Closing a lead-acid cell for 15 years, this lid seals two poles, one of which slowly rises, and takes a vent plug. Heights are from the container's rim. The outline is 206 x 145 mm, with corners of 7.5 mm radius like the container's, and the top at 18 mm. The rim's tongue is 1.7 mm wide and 14 mm high, 2.3 mm in from the edge, with 0.5 mm of glue a side. The poles stand 54 mm either side of centre. Each is 32 mm across up to a step at 3 mm, then 29 mm, with 3.5 mm O-rings in 27.1 mm grooves at -9 and -2 mm. It may start 2 mm high or low and must stop 12 mm above nominal. A cover 36.5 mm wide inside hangs over each pole, its ceiling at 29.5 mm. The central plug has an M24 x 3 thread 14 mm long and a 37.5 mm flange that stops at 28 mm; its gasket measures 24 x 30 x 2 mm. Yearly need: 20,000.

ABS suits glue and injection moulding, and one moulding can carry both sleeves, the filling thread and the glue groove. The deck is 3 mm thick, stiffened by 1.8 mm ribs.

Each sleeve hangs 31 mm below the deck. Its bore is 32.4 mm at the top and opens downward by 0.5 degrees so that the core draws, which squeezes the O-rings 18 to 23%. A cone at the mouth leads them in. The plain bore runs from about -13 to 15 mm, so both rings stay in it from a low pole to full travel.

A curb on top narrows the hole to 29.6 mm. Its underside, at 15 mm, catches the pole's step after 12 mm. It rises 8 mm above the lid to hold back spills, and clears the cover even on a low pole.

The plug's neck has a seat 1.7 mm deep. The flange therefore lands on plastic when the 2 mm gasket is squeezed 15%. The mould's core unscrews from the thread.

The part in CadQuery (millimetres):

```python
"""Lid. Origin on the container's rim."""

from math import radians, tan
import cadquery as cq

LENGTH, WIDTH, CORNER_R = 206, 145, 7.5
RIM_Z, LID_Z = 628, 646
WALL = 4
DRAFT = 0.5  # the least that the long core draws with
MOULD_DRAFT, LEAD_IN = 0.75, 20  # on the small round mouldings
TONGUE_W = 1.7
GLUE_GAP = 0.5
LID_H, LID_EDGE_R, LID_DRAFT, SPIGOT_H = LID_Z - RIM_Z, 4, 1.5, 10
DECK, SKIRT, LID_WALL, SPIGOT_CHAMFER = 3, WALL - TONGUE_W - GLUE_GAP, 2.5, 1.2
LID_RIB_T, LID_RIB_H, LID_RIB_PITCH = 1.8, 9, 54
POLE_X = 54
GLAND_W = 4.5
SLEEVE_BORE = 32.4
SLEEVE_H = 34
CURB_D, CURB_BORE, CURB_H = 34.5, 29.6, 8  # on the sleeve: it keeps spills out and stops the pole's step
PLUG_D = 37.5
PLUG_Z = 656
FILLER_D = 24
FILLER_L = 14
PLUG_WALL = 2
SEAT_D = 33.5
SEAT_DEPTH = 1.7
SEAT_Z = PLUG_Z - SEAT_DEPTH


def lean(height, angle=DRAFT):
    return height * tan(radians(angle))


def pad(length, width, z, height, angle=DRAFT):
    """A rectangle at z, narrowing upward or downward."""
    block = cq.Workplane("XY").rect(length, width).extrude(abs(height), taper=angle)
    if height < 0:
        block = block.rotate((0, 0, 0), (1, 0, 0), 180)
    return block.translate((0, 0, z))


def footprint(inset, z, height, angle=DRAFT):
    """The cell's outline less an inset, narrowing from z upward or downward."""
    block = pad(LENGTH - 2 * inset, WIDTH - 2 * inset, z, height, angle)
    return block.edges("not #Z").fillet(CORNER_R - inset)


def boss(d, z, height, angle=MOULD_DRAFT, x=0):
    """A round of diameter d at z, narrowing upward or downward."""
    cone = cq.Solid.makeCone(
        d / 2,
        d / 2 - lean(abs(height), angle),
        abs(height),
        cq.Vector(x, 0, z),
        cq.Vector(0, 0, 1 if height > 0 else -1),
    )
    return cq.Workplane(obj=cone)


under, seat = LID_H - DECK, SEAT_Z - RIM_Z
spigot = WALL + GLUE_GAP - lean(under)

lid = (
    footprint(0, 0, LID_H, LID_DRAFT)
    .faces(">Z").edges().fillet(LID_EDGE_R)
    .cut(footprint(SKIRT, 0, under))
)

# Spigot, glued into the container's mouth
lid = (
    lid.union(footprint(spigot, under, -under - SPIGOT_H))
    .faces("<Z").edges().chamfer(SPIGOT_CHAMFER)
    .cut(footprint(spigot + LID_WALL, -SPIGOT_H, under + SPIGOT_H))
)
for length, turn in ((LENGTH, 0), (WIDTH, 90)):
    rib = pad(length - 2 * spigot - LID_WALL, LID_RIB_T, under, -LID_RIB_H)
    for y in (-LID_RIB_PITCH / 2, LID_RIB_PITCH / 2):
        lid = lid.union(rib.translate((0, y, 0)).rotate((0, 0, 0), (0, 0, 1), turn))

# Pole sleeves, with a curb on top and a lead-in for the O-rings
for x in (-POLE_X, POLE_X):
    lid = (
        lid.union(boss(SLEEVE_BORE + 2 * DECK, under, DECK - SLEEVE_H, x=x))
        .union(boss(CURB_D, LID_H, CURB_H, x=x))
        .cut(boss(CURB_BORE, under, DECK + CURB_H, DRAFT, x=x))
        .cut(boss(SLEEVE_BORE, under, DECK - SLEEVE_H, -DRAFT, x=x))
        .cut(boss(SLEEVE_BORE + LID_WALL, LID_H - SLEEVE_H, GLAND_W, LEAD_IN, x=x))
    )

# Filling neck: a hollow boss round the threaded tube, with the gasket's seat on top
lid = (
    lid.union(boss(PLUG_D, seat + SEAT_DEPTH, LID_H - seat - SEAT_DEPTH, -MOULD_DRAFT))
    .cut(boss(PLUG_D - 2 * PLUG_WALL, under, seat - LID_WALL - under))
    .union(boss(FILLER_D + 2 * DECK, seat, under - seat))
    .faces(">Z").workplane(origin=(0, 0, 0))
    .cboreHole(FILLER_D, SEAT_D, SEAT_DEPTH, FILLER_L)
)

result = lid
```
